This is the ground end of a dog's artificial front leg. The dog vaults over it, and it is the leg's only spring. Heights are from the floor, on the tube's axis.

- It surrounds a hard core: a plate 52 mm long, 40 wide and 5 thick, with its underside at 46 mm; a 35 mm cup up to 82 mm, with 4 mm ribs before and behind; and 12 mm cross bosses, 45 mm long overall, at 75 mm.
- A 30 mm tube enters the cup from above. Water should stay out of that joint.
- Bolt heads of up to 10 mm at both ends of the bosses need access.
- Nothing above 100 mm.
- Load 430 N, with 4 to 8 mm of give, upright and rolled 30 degrees either way.
- 5 N m of twist; wet and muddy ground.
- Dogs differ in weight, so stiffness should be adjustable in production.
- 200 a year.

Give of 4 to 8 mm needs depth, so all 46 mm under the plate is spring. I mould microcellular polyurethane round the core in one shot. It forms its own wearing skin, and a heavier shot makes a stiffer foot from the same mould.

The plate presses with 430 / 1,990 = 0.22 MPa. At a modulus of 2.5 MPa that is 4 mm, plus the flattening of the tread; I expect 5 to 6 mm, to be tested.

The tread is an arc of 38 mm radius that runs on into two straight flanks, so the foot rolls without an edge to trip on. Twelve cross grooves, 2.2 mm deep, grip wet ground. At 50 mm wide it covers the plate by 5 mm a side.

Above the cup a 4 mm lip with a 29 mm bore squeezes the tube and keeps water out. A bore moulded in foam varies by some 0.3 mm either way, so one of 29.8 mm could come out 0.1 mm wider than the tube; this one squeezes it by 0.7 to 1.3 mm. Its mouth, 1.2 mm wider, still takes the tube.

Pockets of 12 mm lead to the bolt's ends. They also let water reach the bolt's holes, which run through the bosses into the cup, and nothing on the foot shuts those. So both heads are bedded in silicone sealant whenever the bolt is fitted, and it has a day to cure before the leg gets wet.

The model, in OpenSCAD:

```openscad
// Foot. Closed rocker under a hard-wearing skin; z = 0 is the keel's top. The foam is the spring: a heavier shot suits it to a heavier dog.

$fn = 96;
eps = 0.01;

LEAD_IN = 0.6;
TUBE_D = 30;
FOOT_HEIGHT = 86;
FOOT_WIDTH = 50;
FOOT_RADIUS = 38;
FOOT_TOP = 39;
FOOT_CORNER = 6;
FOOT_BEVEL = 3.5;
GROOVES = 12;
GROOVE_PITCH = 16.5;  // degrees
GROOVE_R = 3.2;
GROOVE_DEPTH = 2.2;
BOLT_Z = 75;
BOLT_POCKET = 12;  // the bolt's heads are bedded in sealant, which keeps water out of its holes
FOOT_BORE_DEPTH = 35;
LIP_BORE = TUBE_D - 1;  // the soft lip squeezes the tube, and keeps water out where it enters
LIP_HEIGHT = 4;
KEEL_D = 35;
KEEL_LENGTH = 52;
KEEL_WIDTH = 40;
KEEL_T = 5;
KEEL_CORNER = 10;
KEEL_EDGE = 2;
GUSSET_T = 4;
GUSSET_HEIGHT = 22;
TUBE_Z = FOOT_HEIGHT - FOOT_BORE_DEPTH;
KEEL_TOP = FOOT_HEIGHT - LIP_HEIGHT;


// A centred disc with both rims rounded.
module rounded_disc(r, h, edge) {
    rotate_extrude()
        intersection() {
            offset(r = edge, $fn = 64) offset(delta = -edge)
                square([2 * r, h], center = true);
            translate([0, -h]) square([2 * r, 2 * h]);
        }
}


// The foot's body: the rocker's circle and two tangents up to the flat top.
module foot_body() {
    rise = FOOT_HEIGHT - FOOT_RADIUS;
    touch = atan2(rise, FOOT_TOP / 2) - acos(FOOT_RADIUS / norm([rise, FOOT_TOP / 2]));
    corner_y = (FOOT_RADIUS - FOOT_CORNER - (rise - FOOT_CORNER) * sin(touch)) / cos(touch);
    rotate([90, 0, 90])
        hull() {
            translate([0, FOOT_RADIUS, 0])
                rounded_disc(FOOT_RADIUS, FOOT_WIDTH, FOOT_BEVEL, $fn = 192);
            for (side = [-1, 1])
                translate([side * corner_y, FOOT_HEIGHT - FOOT_CORNER, 0])
                    rounded_disc(FOOT_CORNER, FOOT_WIDTH, FOOT_BEVEL);
        }
}


// The keel's outside: a plate that bears on the foam, and a cup for the tube with a gusset before and behind.
module keel_body() {
    toe = KEEL_LENGTH / 2 - 2 * KEEL_EDGE;
    top = KEEL_D / 2 - KEEL_EDGE;
    translate([0, 0, TUBE_Z]) {
        hull()
            for (x = [-1, 1], y = [-1, 1])
                translate([x * (KEEL_WIDTH / 2 - KEEL_CORNER), y * (KEEL_LENGTH / 2 - KEEL_CORNER), -KEEL_T / 2])
                    rounded_disc(KEEL_CORNER, KEEL_T, KEEL_EDGE);
        rotate([90, 0, 90])
            linear_extrude(GUSSET_T, center = true)
                polygon([[-toe, -eps], [toe, -eps], [toe, 0], [top, GUSSET_HEIGHT], [-top, GUSSET_HEIGHT], [-toe, 0]]);
        translate([0, 0, -eps])
            cylinder(h = KEEL_TOP - TUBE_Z + eps, d = KEEL_D);
    }
}


// The rocker's outside, with its cross ribs and the bolt's bore, pockets included.
module foot_blank() {
    difference() {
        foot_body();
        rotate([90, 0, 90]) {
            translate([0, FOOT_RADIUS, 0])
                for (i = [0 : GROOVES - 1])
                    rotate(-90 + GROOVE_PITCH * (i - (GROOVES - 1) / 2))
                        translate([FOOT_RADIUS + GROOVE_R - GROOVE_DEPTH, 0, 0])
                            cylinder(h = FOOT_WIDTH + 2 * eps, r = GROOVE_R, center = true);
            translate([0, BOLT_Z, 0])
                cylinder(h = FOOT_WIDTH + 2 * eps, d = BOLT_POCKET, center = true);
        }
    }
}


difference() {
    translate([0, 0, -KEEL_TOP]) foot_blank();
    translate([0, 0, -KEEL_TOP]) keel_body();
    translate([0, 0, -eps])
        cylinder(h = LIP_HEIGHT + 2 * eps, d = LIP_BORE);
    translate([0, 0, LIP_HEIGHT - LEAD_IN - eps])
        cylinder(h = LEAD_IN + 2 * eps, r1 = LIP_BORE / 2 - eps, r2 = LIP_BORE / 2 + LEAD_IN + eps);
}
```
